Job: carry both front casters of a delivery cart above its floor plate.
- Datum: floor plate's top, centreline, line through the caster swivels; y runs rearward.
- Casters: top plates at z = 45, swivels at x = ±156; four M6 each, 66 apart across and 34 lengthwise. Their wheels trail by 22 mm and sweep a 60 mm radius.
- Each pushes up with about 450 N when the payload stands at the front.
- Two 4 mm uprights at x = ±60 end at z = 45 and are welded to the part's underside, from y = -36 to 36.
- Lidar bracket on top: M4 at x = ±78, y = -27 and -9.
- Corner lights: outboard of x = ±160 and ahead of y = 25, the part stays within 86.5 mm of those two points, between z = 12 and 36.
- Wheels throw dirt and water at it.
- 200 a year.

One strip of 4 mm mild steel, laser-cut and folded into a wide U, reaches over both casters and stands on the floor plate by its two legs. The legs' outer faces are 452 mm apart, which leaves 6 mm between each leg and the caster's sweep.

The uprights, welded on, hold the bridge down against the casters and shorten the span to 164 mm on each side. With 450 N at the caster, 68 mm from the leg, the moment is 17.9 N m. A 72 mm wide strip has 192 mm³, so the stress is 93 MPa of 235. When the caster turns sideways, its wheel can bear 22 mm nearer the upright, which then takes 247 N. At the inner screws, 63 mm from the upright, the moment is 15.6 N m; the holes leave 146 mm³ there, so the stress is 107 MPa, which still leaves room for knocks from sills.

The front corners would hit the lights, so 22 x 16 mm is notched out of each. A tongue on each leg locates the bridge in the floor for welding. The caster screws go into clinch nuts on top. The lidar's M4 screws find enough thread in the 4 mm sheet. Against the wheels' dirt and water the bridge is painted after welding, with its threads masked.

The part in CadQuery (millimetres):

```python
"""Caster bridge, in the cart's coordinates: the brief's datum lies at y = -315, z = 55."""

import cadquery as cq

BASE = 55
THICK = 4
BRIDGE_HALF = 226
BRIDGE_W = 72
BRIDGE_NOTCH = (22, 16)
TONGUE = (20, 2.5)
FRONT_CASTER = (156, -315)
CASTER_H = 100
CASTER_PITCH = (34, 66)
LIDAR_FOOT_X = 78
LIDAR_FOOT_Y = (-342, -324)
CLINCH = {4: (5.4, 7.9, 2), 5: (6.4, 8.7, 2), 6: (8.7, 11, 4)}   # shank, body, height
SIDES = (1, -1)


def both(x, *rest):
    return [(s * x, *rest) for s in SIDES]


def four(x, y, about=(0, 0)):
    return [(about[0] + a * x, about[1] + b * y) for a in SIDES for b in SIDES]


def block(half, height, r):
    """A block on the base plane, as deep as the bridge, with its upper long edges rounded."""
    return (
        cq.Workplane("XY", origin=(0, y, BASE))
        .box(2 * half, BRIDGE_W, height, centered=(True, True, False))
        .edges("|Y and >Z")
        .fillet(r)
    )


FRONT_CASTER_SCREWS = [p for centre in both(*FRONT_CASTER) for p in four(CASTER_PITCH[1] / 2, CASTER_PITCH[0] / 2, centre)]
LIDAR_FEET = [(s * LIDAR_FOOT_X, y) for s in SIDES for y in LIDAR_FOOT_Y]

top, y = CASTER_H + THICK, FRONT_CASTER[1]

bridge = block(BRIDGE_HALF, top - BASE, 2 * THICK).cut(block(BRIDGE_HALF - THICK, CASTER_H - BASE, THICK))

tongues = (
    cq.Workplane("XY", origin=(0, y, BASE))
    .pushPoints(both(BRIDGE_HALF - THICK / 2, 0))
    .box(THICK, TONGUE[0], 2 * TONGUE[1])
)

# room for the corner lights
notches = (
    cq.Workplane("XY")
    .pushPoints(both(BRIDGE_HALF, y - BRIDGE_W / 2))
    .rect(2 * BRIDGE_NOTCH[0], 2 * BRIDGE_NOTCH[1])
    .extrude(2 * top)
)

caster_holes = cq.Workplane("XY").pushPoints(FRONT_CASTER_SCREWS).circle(CLINCH[6][0] / 2).extrude(2 * top)
lidar_holes = cq.Workplane("XY").pushPoints(LIDAR_FEET).circle(4 / 2).extrude(2 * top)

result = bridge.union(tongues).cut(notches).cut(caster_holes).cut(lidar_holes)
```
